This bracket holds a small stepper motor and lets the fitter tension its belt.

Datum: the motor's axis, with z measured from the mounting plate's back. The motor is 42 square and 23 long, has a 22 mm pilot and four M3 threads on a 31 square. Its mounting face lies at z 17 and looks away from the plate; its body reaches into a pocket of the plate. Threaded pillars for a brake enter the same four holes from outside.

The plate offers M3 threads at x ±12, y ±36. The belt runs along x and pulls with about 30 N plus its tension. Allow at least 1 mm of adjustment each way along x.

800 a year are needed, for a closed housing with a little lint.

The motor hangs inside its own support, so the bracket is a hat: a top over the motor's face, two walls and two outward feet. One strip of 2 mm DC01 steel, laser cut and bent four times, gives this without a tool of its own.

The walls stand 48 apart inside. The 2 mm bend radius leaves the top flat over 44 mm, enough for the 42 mm motor. The strip is 40 wide, which leaves 4.5 mm from the outer hole centres to the edge.

A 22.3 mm hole takes the pilot and four 3.4 mm holes the pillars. The feet span 82 mm. Their slots run along the belt and give 1.5 mm each way, and they lie beyond the bends, so washers sit flat. Zinc protects the steel.

CAD program (build123d, mm):

```python
"""Motor bracket.

z runs opposite to the brief's: the plate's back lies at z = -10 here, and the motor's mounting face at z = -27.
"""

from build123d import *

CLEAR = {2: 2.4, 3: 3.4, 4: 4.5, 5: 5.5}
FRONT = (0, 0, 1)
PLATE_T = 10
MOTOR_HOLES = 31
MOTOR_PILOT = 22
MOTOR_W = -27
MOTOR_SCREWS = [(i * MOTOR_HOLES / 2, j * MOTOR_HOLES / 2) for i in (-1, 1) for j in (-1, 1)]
BRACKET_T, BRACKET_R, BRACKET_WIDTH, BRACKET_INSIDE, BRACKET_SPAN, BELT_TAKE_UP = 2, 2, 40, 48, 82, 3
BRACKET_SCREWS = [(i * 12, j * 36) for i in (-1, 1) for j in (-1, 1)]


def seats(points, out=FRONT):
    """Mouths of holes, or the seats of their screws; out points away from the work."""
    return [Plane(origin=p, z_dir=out).location for p in points]


def at_level(points, w, out=FRONT):
    return seats([(x, y, w) for x, y in points], out)


def drill(mouths, d, depth):
    with Locations(mouths):
        Cylinder(d / 2, depth, align=(Align.CENTER, Align.CENTER, Align.MAX), mode=Mode.SUBTRACT)


def rounded(corners, plane=Plane.XY):
    """A polygon from (x, y, corner radius), as a sketch on the plane."""
    with BuildSketch() as shape:
        with BuildLine():
            Polyline(*[c[:2] for c in corners], close=True)
        make_face()
        for x, y, r in corners:
            if r:
                fillet(shape.vertices().sort_by_distance((x, y, 0))[0], r)
    face = shape.face()
    return plane * (face if face.normal_at().Z > 0 else -face)


t, r, inner, end, top, foot = BRACKET_T, BRACKET_R, BRACKET_INSIDE / 2, BRACKET_SPAN / 2, MOTOR_W, -PLATE_T
near = [(inner, top, r), (inner, foot, r + t), (end, foot, 0), (end, foot - t, 0), (inner + t, foot - t, r), (inner + t, top - t, r + t)]
with BuildPart() as bracket:
    extrude(rounded(near + [(-y, z, radius) for y, z, radius in near[::-1]], Plane.YZ), BRACKET_WIDTH / 2, both=True)
    drill(at_level([(0, 0)], top), MOTOR_PILOT + 0.3, t)
    drill(at_level(MOTOR_SCREWS, top), CLEAR[3], t)
    with BuildSketch(Plane.XY.offset(foot)), Locations(BRACKET_SCREWS):
        SlotCenterToCenter(BELT_TAKE_UP, CLEAR[3])
    extrude(amount=-t, mode=Mode.SUBTRACT)

result = bracket.part
```
